Coolant gives up its heat in this plate, which stands upright between eight 40 mm Peltier modules, four on each face, pressed on at 1 MPa. From the plate's centre the modules sit at x ±25, y ±22 (y up). Clamping bolts of 4 mm pass through at (0, ±22), and others pass outside at x ±50. A 2.5 mm lid is brazed over the open side. Two fin packs, each 34.3 wide, 66 long and 7 mm high, are brazed in at x ±25 and touch both floor and lid. Tubes with 4.9 mm spigots 5 mm long are brazed into the top edge at x ±38, and an M4 sensor with a 6 mm stud screws in between them. Water and glycol flow at 0.45 l/min, at up to 1.7 bar, and air must not stay trapped. 1,000 plates a year.

Aluminium 6061-T6 conducts well, brazes and can be aged back to strength afterwards. The body is milled from flat bar, 94 mm square and 9.5 mm thick, which clears the outer bolts by 1 mm.

A U-shaped pocket 7 mm deep leaves a 2.5 mm floor under the modules. Its two 36 mm channels hold the fins, with 8 mm free at each end for the coolant to spread and turn. Corners are 3.5 mm radius for the cutter.

The 14 mm middle rib leaves 3.5 mm of metal on each side of the 7 mm bolt holes. Lands of 4 mm at the sides and 6 mm at top and bottom give the lid a wide joint.

Ports of 5 mm leave a brazing gap round the spigots. Air would collect at the top of the inlet channel, so a 2 × 1.2 mm groove crosses the rib there; it lets a little coolant bypass the fins.

CAD program (CadQuery, mm):

```python
"""Cold plate."""

import cadquery as cq

MOUNT_DEPTH = 8
PLATE, PLATE_T, PLATE_WALL, PLATE_R = 94, 12, 2.5, 3
CHANNEL_W, CHANNEL_L, HEADER = 36, 82, 8
COLUMN = 25
ROW = 22
BOLT_CLEAR = 7
PORT_X = 38
PORT_D = 5
PORT_DEPTH = 10
BLEED = (2, 1.2)
TAP_DRILL = {3: 2.5, 4: 3.3, 5: 4.2}


def coolant_channel():
    """Down one side of the middle rib, across the bottom and up the other."""
    return (
        cq.Workplane("XY", origin=(0, 0, PLATE_WALL))
        .rect(2 * COLUMN + CHANNEL_W, CHANNEL_L)
        .extrude(PLATE_T)
        .cut(
            cq.Workplane("XY", origin=(0, HEADER, PLATE_WALL))
            .rect(2 * COLUMN - CHANNEL_W, CHANNEL_L)
            .extrude(PLATE_T)
        )
        .edges("|Z")
        .fillet(3.5)
    )


def tapped_hole(d, origin):
    drill = TAP_DRILL[d]
    return (
        cq.Workplane("XY", origin=origin)
        .polyline([
            (0, 0),
            (d / 2, 0),
            (d / 2, -MOUNT_DEPTH),
            (drill / 2, -MOUNT_DEPTH),
            (drill / 2, 0.3 * drill - MOUNT_DEPTH - 3),
            (0, -MOUNT_DEPTH - 3),
        ])
        .close()
        .revolve(360, (0, 0), (0, 1))
    )


height = PLATE_T - PLATE_WALL
port_face = (0, PLATE / 2, height / 2)

plate = (
    cq.Workplane("XY")
    .rect(PLATE, PLATE)
    .extrude(height)
    .edges("|Z")
    .fillet(PLATE_R)
)
bolt_holes = (
    cq.Workplane("XY")
    .pushPoints([(0, -ROW), (0, ROW)])
    .circle(BOLT_CLEAR / 2)
    .extrude(height)
)
# air crosses the top of the rib to the outlet
bleed = (
    cq.Workplane("XY", origin=(0, (CHANNEL_L - BLEED[0]) / 2, height - BLEED[1]))
    .rect(2 * COLUMN, BLEED[0])
    .extrude(BLEED[1])
)
ports = (
    cq.Workplane("XZ", origin=port_face)
    .pushPoints([(-PORT_X, 0), (PORT_X, 0)])
    .circle(PORT_D / 2)
    .extrude(PORT_DEPTH)
)

result = (
    plate.cut(bolt_holes)
    .cut(coolant_channel())
    .cut(bleed)
    .cut(ports)
    .cut(tapped_hole(4, port_face))  # for the M4 sensor
)
```
